One sliding part must lock all five drawers of a cabinet. Datum: x from the cabinet's middle, y forward from the back panel, z from the underside.

- It slides upright on three 8 mm bushes at y 21, z 90, 328 and 566, between faces at x 17 and 19.
- A 5 mm crank pin circles at 7 mm radius round x 0, z 613, reachable at y 27 to 37. It starts 10° past top centre, at x -1.2, and turns 180° back over the top and down by way of x 7.
- Drawer floors' undersides are at z 56 and every 107 mm above. Under each, a 1.5 mm plate has a window 10 mm wide, centred on x 18, from y 26.5 to 46.5.
- Shut drawers end at y 51.4.
- A locked drawer may move 3 mm, then holds 200 N.
- A drawer shut after locking must latch by itself.
- The unlocked part must not relock by its weight.
- Greased, indoors.
- 6,000 a year.

I make it a flat bar on edge, so a drawer's pull bends it the stiff way. It is 18 mm wide in 1.52 mm S235. A 200 N tug between guides 238 mm apart gives at most 10.9 N·m, or 133 MPa.

Three slots, 22 mm long, allow 12.5 mm down and 1.5 mm up, and their ends are the stops. Five hooks rest 8 mm above the plates and drop 4.5 mm into the windows. Their rear faces are square to hold a drawer, and their noses slope at 30° so that a late drawer lifts the bar.

The top folds over into a fork for the crank pin. Its lower prong is short: the pin drives the bar down and then leaves the prong, which frees the bar to rise for a late drawer. Unlocked, the upper prong rests on the pin past top centre, so the weight turns it away from locking.

A compound die cuts the blank, the brake folds the fork, and zinc plating suits the sliding faces.

The part in CadQuery (millimetres):

```python
"""Lock bar. The origin is at x 18, y 2, z 0 of the brief's datum; x and z run as in the brief, but y runs toward the back panel."""

from math import cos, radians, tan
import cadquery as cq

THIN = 0.61
SHEET = 0.76
PLATE = 1.52
BEND_R = 1  # inside radius; one thickness in the plate gauge
DEPTH = 330
BACK_Y = DEPTH - SHEET - THIN
STIFFENER_W = 34
DRAWERS, PITCH, FIRST_Z = 5, 107, 50
FLOOR_Z = 6  # the floor's underside above the lower edge of the drawer's front
LOCK_Z = 613
ROD_D = 5
ROD_PLAY = 0.4
CRANK = 7
PAST_CENTRE = 10
BAR_W, HEAD_L, PRONG, PRONG_GAP = 18, 32, 10, ROD_D + ROD_PLAY
PRONG_TIPS = (-7, 5)  # the fork's upper and lower tip, from the lock's axis
HOOK_L, HOOK_H, TOOTH, THROAT, NOSE_ANGLE, HOOK_CLEAR = 45, 22, 9, 27.5, 30, 8
GUIDE_D, GUIDE_L, GUIDE_FLANGE, GUIDE_FLANGE_T = 8, 4, 12, 2  # ISO 2795 flanged bush, its bore opened to the rivet's hole
GUIDE_Y, GUIDE_ZS, GUIDE_PLAY = BACK_Y - 21, (90, 328, 566), 0.8
BAR_DROP, OVERRUN = 12.5, 1.5  # from unlocked to the bar's lower and upper stop; the crank drives it down 11.7
BAR_X, BAR_Y = (STIFFENER_W + GUIDE_L - GUIDE_FLANGE_T) / 2, BACK_Y - 2
HOOK_Z = FIRST_Z + FLOOR_Z + HOOK_CLEAR
HEAD_Z = LOCK_Z + CRANK * cos(radians(PAST_CENTRE)) + ROD_D / 2

tip, face, lip = -THROAT - 1.5, PLATE / 2, HEAD_Z - PRONG_GAP
(upper, lower), root, slot = PRONG_TIPS, CRANK + ROD_D / 2 + 1.5, GUIDE_D + BAR_DROP + OVERRUN
slots = [(GUIDE_Y - BAR_Y, z + (BAR_DROP - OVERRUN) / 2) for z in GUIDE_ZS]
bend = max(PLATE, BEND_R) + PLATE  # outside radius

# stands on edge against the pull of a locked drawer
head = (
    cq.Workplane("XY", origin=(0, 0, lip - PRONG))
    .moveTo(upper - BAR_X, -HEAD_L)
    .lineTo(face - bend, -HEAD_L)
    .tangentArcPoint((face, bend - HEAD_L), relative=False)
    .lineTo(face, 0)
    .lineTo(-face, 0)
    .lineTo(-face, bend - HEAD_L)
    .tangentArcPoint((face - bend, PLATE - HEAD_L), relative=False)
    .lineTo(upper - BAR_X, PLATE - HEAD_L)
    .close()
    .extrude(HEAD_Z - lip + 2 * PRONG)
)
# The crank drives the fork both ways. Once locked it has left the short prong, so that a late drawer can lift the bar
fork = (
    cq.Workplane("XZ", origin=(-BAR_X, 0, 0))
    .polyline([(upper, 0), (lower, 0), (lower, lip), (root, lip), (root, HEAD_Z), (upper, HEAD_Z)])
    .close()
    .extrude(HEAD_L)
)
strip = (
    cq.Workplane("YZ", origin=(0, -BAR_W, HOOK_Z))
    .rect(BAR_W, lip - HOOK_Z, centered=False)
    .extrude(face, both=True)
)
hook = (
    cq.Workplane("YZ", origin=(0, 0, HOOK_Z))
    .polyline([
        (-BAR_W, HOOK_H), (-HOOK_L, HOOK_H), (-HOOK_L, (HOOK_L + tip) * tan(radians(NOSE_ANGLE))),
        (tip, 0), (-THROAT, 0), (-THROAT, TOOTH), (-BAR_W, TOOTH),
    ])
    .close()
    .extrude(face, both=True)
)
guides = (
    cq.Workplane("YZ")
    .pushPoints(slots)
    .rect(GUIDE_D + GUIDE_FLANGE, slot + GUIDE_FLANGE)
    .extrude(face, both=True)
)

bar = head.cut(fork).union(strip)
for n in range(DRAWERS):
    bar = bar.union(hook.translate((0, 0, n * PITCH)))
bar = bar.union(guides)

# The edges that run through the thickness of a heavy stamping
bar = (
    bar.edges()
    .filter(lambda e: e.geomType() == "LINE" and abs(e.Length() - PLATE) < 0.001)
    .fillet(0.8)
)

# the slots' ends stop the bar, with or without the rod
bar = bar.cut(
    cq.Workplane("YZ")
    .pushPoints(slots)
    .slot2D(slot, GUIDE_D + GUIDE_PLAY, 90)
    .extrude(face, both=True)
)

result = bar
```
